A desktop phone gimbal turns because a motor's pinion walks round this gear, which stands still on a fixed spindle. Heights count from the upper face of the spindle's top bearing. The spindle's end is 5.96 mm across with a flat 2.3 mm from its axis. The bearing's inner ring is 10.6 across and its outer ring starts at 10.8; the turning tube round it ends 0.2 up, and above that a turning shroud leaves 20.2 mm of room. The PA6 pinion has 15 teeth of module 0.6 at 20 degrees, runs at 13.6 mm centres from 0.6 to 5.0 up, and must turn twice for each turn of the body. A spring 9.6 across and 1.9 high, under a 10 mm washer whose underside is 4.7 up, presses the gear down with 18 N. The peak torque is 55 mN m, indoors; 100,000 are needed a year.

Two to one against 15 teeth means 30 teeth. Their theoretical centres are 13.5 mm, so the given 13.6 leaves 0.1 of play. I mould the gear in acetal, which slides well on PA6 and needs no cutting at this volume.

The teeth are 3.8 wide and lie from 1.0 to 4.8 up, wholly within the pinion's. The peak force is 55/9 = 6.1 N, and 6.1/(3.8 × 0.6 × 0.36) gives about 7 MPa at the tooth's root, which is low for acetal.

A hub 10.2 across and 1 high touches the inner ring only, and lifts the teeth 0.8 clear of the turning tube. From above, a recess 12.8 across goes down to a web at 2.8, so that the spring gets its 1.9 mm under the washer. About 1.8 mm of rim stays under the teeth. The bore is 6.04 with its flat at 2.33, an easy push over the spindle that still keys the gear.

The model, in CadQuery:

```python
"""Fixed gear. The gear that the pinion walks round"""

import math
import cadquery as cq

DRAFT = 1
SPINDLE_END_D = 5.96
SPINDLE_FLAT = 2.3
MODULE = 0.6
GEAR_TEETH = 30
BACKLASH = 0.1
GEAR_HUB = 1
GEAR_WEB = 2.8
GEAR_FACE = 3.8


def level(z):
    return cq.Workplane("XY", origin=(0, 0, z))


def involute(plane, teeth):
    """The outline of a spur gear with 20 degree teeth; one tooth points along +x."""
    pitch = MODULE * teeth / 2
    base, tip, root = pitch * math.cos(math.radians(20)), pitch + MODULE, pitch - 1.25 * MODULE
    unwound = lambda r: math.sqrt(max((r / base) ** 2 - 1, 0)) - math.acos(min(base / r, 1))
    half = lambda r: (math.pi * MODULE - BACKLASH) / (4 * pitch) + unwound(pitch) - unwound(r)
    at = lambda r, a: (r * math.cos(a), r * math.sin(a))
    foot = max(base, root + 0.1)
    outline = plane.moveTo(*at(root, -half(root)))
    for k in range(teeth):
        middle = 2 * math.pi * k / teeth
        if k:
            outline = outline.lineTo(*at(root, middle - half(root)))
        outline = (
            outline.lineTo(*at(foot, middle - half(foot)))
            .threePointArc(at(pitch, middle - half(pitch)), at(tip, middle - half(tip)))
            .lineTo(*at(tip, middle + half(tip)))
            .threePointArc(at(pitch, middle + half(pitch)), at(foot, middle + half(foot)))
            .lineTo(*at(root, middle + half(root)))
        )
    return outline.close()


gear = involute(level(GEAR_HUB), GEAR_TEETH).extrude(GEAR_FACE)
# The hub bears on the bearing's inner ring only
gear = gear.union(level(0).circle(10.2 / 2).extrude(GEAR_HUB))
gear = gear.cut(level(GEAR_WEB).circle(12.8 / 2).extrude(GEAR_FACE, taper=-DRAFT))

bore_r = SPINDLE_END_D / 2 + 0.04
flat = SPINDLE_FLAT + 0.03
half_flat = math.sqrt(bore_r**2 - flat**2)
bore = (
    level(0)
    .moveTo(flat, -half_flat)
    .lineTo(flat, half_flat)
    .threePointArc((-bore_r, 0), (flat, -half_flat))
    .close()
    .extrude(GEAR_WEB)
)

result = gear.cut(bore)
```
